Two of these carry the ends of an electronics tray inside a cast acrylic tube, nominally 101.6 mm in bore but as tight as 99.5 mm, through which the whole unit must slide. From the tube's axis, four hexagon rods, 5 mm across flats, are at 45 degrees on a 94 mm circle, each held by an M3 stud at one end and an M3 screw at the other; the tray is a 3 mm sheet with its top 4 mm below the axis and two tongues 14 mm wide, 22 mm either side; and at the front one a camera block is screwed on with M3 screws 17 mm either side and 4 mm above. Air must circulate past, as must a ribbon 16 mm wide, 20 mm above the axis. The tray weighs 0.5 kg loaded; the year's need is 40.

It must slide without scratching the acrylic, and it is flat, so I laser-cut it from 3 mm acetal. The diameter is 99.4 mm, which just passes the tightest bore.

Two large windows within an 82 mm circle let air and ribbon through. Between them a bar runs from 10 mm above the axis to 14 mm below. It holds the two slots for the tray's tongues, 14.4 x 3.4 mm, with 0.2 mm of play all round, and above them the camera's 3.4 mm holes. The windows' corners are rounded to 4 mm.

The rods' studs and screws pass through slots 3.2 mm wide that are open to the rim. A closed hole there would leave a web of only 1.6 mm, about half the sheet's thickness and easily broken. Towards the window 3.9 mm remains.

The slots lie on a 93 mm circle, not on the brief's 94 mm. There the rods would reach 99.8 mm across their corners, 0.3 mm more than the tightest bore and 0.4 mm more than this disc, and would jam or scratch the acrylic. On 93 mm they reach 98.8 mm, and the screws' 5.5 mm heads 98.5 mm, both inside the rim. I have asked the designer of the end piece that the studs screw into to move its four threaded holes to the same circle, which leaves 1 mm of metal between thread and bore. Both pieces must change together: the open slots would also take rods on 94 mm, and the unit would then still jam.

Both ends use the same piece. The camera's holes stay empty at the stern, which costs nothing and saves a second drawing.

CAD program (FreeCAD, mm):

```python
"""Bulkhead."""

import FreeCAD as App
import Part
from FreeCAD import Vector

M3_HOLE = 3.4
ROD_COUNT = 4
ROD_CIRCLE = 93  # the rods' corners reach 98.8, inside the rim
ROD_CLOCK = 45
SHEET_T = 3
ROD_SLOT = 3.2
BULKHEAD_D, WINDOW_D, WINDOW_CORNER, BAR_TOP, BAR_BOTTOM = 99.4, 82, 4, 10, -14  # it passes the tightest cast bore, 99.5
TRAY_TOP = -4
TRAY_PLAY = 0.2
TONGUE_X, TONGUE_W = 22, 14
MOUNT_SCREW_X, MOUNT_SCREW_Z = 17, 4


def window_cutters():
    bar = Part.makeBox(BULKHEAD_D, BAR_TOP - BAR_BOTTOM, SHEET_T, Vector(-BULKHEAD_D / 2, BAR_BOTTOM, 0))
    windows = Part.makeCylinder(WINDOW_D / 2, SHEET_T).cut(bar)
    cutters = []
    for window in windows.Solids:
        corners = [e for e in window.Edges if e.BoundBox.ZLength > SHEET_T / 2]
        cutters.append(window.makeFillet(WINDOW_CORNER, corners))
    return cutters


def rod_slot_cutter(angle):
    x, r = ROD_CIRCLE / 2, ROD_SLOT / 2
    end = x + 2 * ROD_SLOT
    inner = Part.Arc(Vector(x, r, 0), Vector(x - r, 0, 0), Vector(x, -r, 0)).toShape()
    sides = Part.makePolygon([Vector(x, -r, 0), Vector(end, -r, 0), Vector(end, r, 0), Vector(x, r, 0)])
    slot = Part.Face(Part.Wire([inner] + sides.Edges)).extrude(Vector(0, 0, SHEET_T))
    return slot.rotated(Vector(0, 0, 0), Vector(0, 0, 1), angle)


def make_bulkhead():
    disc = Part.makeCylinder(BULKHEAD_D / 2, SHEET_T)
    disc.rotate(Vector(0, 0, 0), Vector(0, 0, 1), ROD_CLOCK)  # puts the seam in a rod slot

    cutters = window_cutters()
    for i in range(ROD_COUNT):  # open to the rim, where a hole would leave too thin a web
        cutters.append(rod_slot_cutter(ROD_CLOCK + i * 360 / ROD_COUNT))
    for x in (-MOUNT_SCREW_X, MOUNT_SCREW_X):
        cutters.append(Part.makeCylinder(M3_HOLE / 2, SHEET_T, Vector(x, MOUNT_SCREW_Z, 0)))
    width, height = TONGUE_W + 2 * TRAY_PLAY, SHEET_T + 2 * TRAY_PLAY
    for x in (-TONGUE_X, TONGUE_X):
        corner = Vector(x - width / 2, TRAY_TOP - SHEET_T / 2 - height / 2, 0)
        cutters.append(Part.makeBox(width, height, SHEET_T, corner))

    return disc.cut(cutters)


result = make_bulkhead()
Part.show(result)
```
